Six hundred times a year, a robot's tool-turning drive needs a wheel that slows a 16-tooth motor pulley by 3.75 to 1 through a 9 mm wide 3GT belt. It sits on a 10 mm shaft with a round-ended key 3 mm wide and 8 mm long that stands 1.2 mm proud, against a shoulder 16.4 mm across; measured down from that shoulder, the belt's middle lies at 6 mm and the arm's floor at 14 mm, while a second belt runs 1 mm above the shoulder. The shaft ends 8.3 mm below the shoulder, where a 12 mm washer, a lock washer and a screw head, 4.1 mm high together, clamp the wheel; the peak torque is 3.4 N m.

The ratio asks for 16 × 3.75 = 60 teeth, 56.5 mm over the tips. The wheel is sawn off 6061-T6 pulley bar, whose teeth are ready made, then bored and faced.

Its rim is 11 mm high for the 9 mm belt. A 21 mm hub stands 0.5 mm above it and meets the shoulder, so the rim stays 1.5 mm clear of the belt above. The tips are chamfered by 1 mm at the lower edge, where the belt is led on.

The underside is 2.5 mm above the floor, less than the 4.1 mm that screw and washers need. A recess 14 mm wide and 3 mm deep takes them in, and 1.4 mm stays free.

The key carries 3.4 N m / 5 mm = 680 N. On its 5 mm straight length and 1.2 mm height that is about 113 MPa, well within 6061-T6.

The part in CadQuery (millimetres):

```python
"""Idler wheel. Its underside lies on z = 0, and the shaft's shoulder, the lower end of its pinion, at z = 11.5.
A key drives it, and the end screw clamps it against the shoulder. Sizes named _Z are heights above the robot's table."""

import math
import cadquery as cq

FIRST_BELT = dict(big=60, small=16, teeth=78, width=9, z=206.5, angle=187)  # 118 N at the peak torque; set to 40 N a span, 74 N on the motor's shaft
BELT_PITCH = 3
PITCH_LINE = 0.381
GROOVE, GROOVE_RADII = [(1.1, 0), (0.9, 0.22), (0.6, 0.93)], (0.25, 1.52, 0.85)  # 3GT: half width and depth where its tip, flank and root arcs begin
ROLL_TEETH_Z, ROLL_TEETH_H, BELT_LEAD_IN = 217, 22, 1
WHEEL_Z, WHEEL_H, WHEEL_HUB_D, WHEEL_RECESS_D, WHEEL_RECESS_H = 205.5, 11, 21, 14, 3
IDLER_D = 10
IDLER_KEY_W = 3
WHEEL_KEY_DEPTH = 1.4


def pitch_radius(belt, which):
    return belt[which] * BELT_PITCH / (2 * math.pi)


def tip_radius(belt, which):
    return pitch_radius(belt, which) - PITCH_LINE


def grooves(belt, which, height):
    """The 3GT grooves of a pulley; one lies on the x axis."""
    tip, (round_off, flank, root) = tip_radius(belt, which), GROOVE_RADII
    left = [(math.sqrt((tip - depth) ** 2 - half ** 2), half) for half, depth in GROOVE]
    corners = left + [(x, -y) for x, y in left[::-1]]
    outline = cq.Workplane("XY").moveTo(*corners[0])
    for corner, radius in zip(corners[1:], (round_off, -flank, -root, -flank, round_off)):
        outline = outline.radiusArc(corner, radius)
    groove = (
        outline.lineTo(tip + 0.5, corners[-1][1])
        .lineTo(tip + 0.5, corners[0][1])
        .close()
        .extrude(height)
        .val()
    )
    return cq.Workplane("XY").polarArray(0, 0, 360, belt[which]).eachpoint(lambda loc: groove.moved(loc))


PINION = (ROLL_TEETH_Z - WHEEL_Z, ROLL_TEETH_Z - WHEEL_Z + ROLL_TEETH_H)
WHEEL_TIP = tip_radius(FIRST_BELT, "big")
WHEEL_OUTSIDE = [(WHEEL_TIP - BELT_LEAD_IN, 0), (WHEEL_TIP, BELT_LEAD_IN), (WHEEL_TIP, WHEEL_H), (WHEEL_HUB_D / 2, WHEEL_H), (WHEEL_HUB_D / 2, PINION[0])]
WHEEL_INSIDE = [(IDLER_D / 2, PINION[0]), (IDLER_D / 2, WHEEL_RECESS_H), (WHEEL_RECESS_D / 2, WHEEL_RECESS_H), (WHEEL_RECESS_D / 2, 0)]

keyway = cq.Workplane("XY").box(IDLER_D / 2 + WHEEL_KEY_DEPTH, IDLER_KEY_W, PINION[0], centered=(False, True, False))

result = (
    cq.Workplane("XZ")
    .polyline(WHEEL_OUTSIDE + WHEEL_INSIDE)
    .close()
    .revolve(360, (0, 0, 0), (0, 1, 0))
    .cut(grooves(FIRST_BELT, "big", WHEEL_H))
    .cut(keyway)
)
```
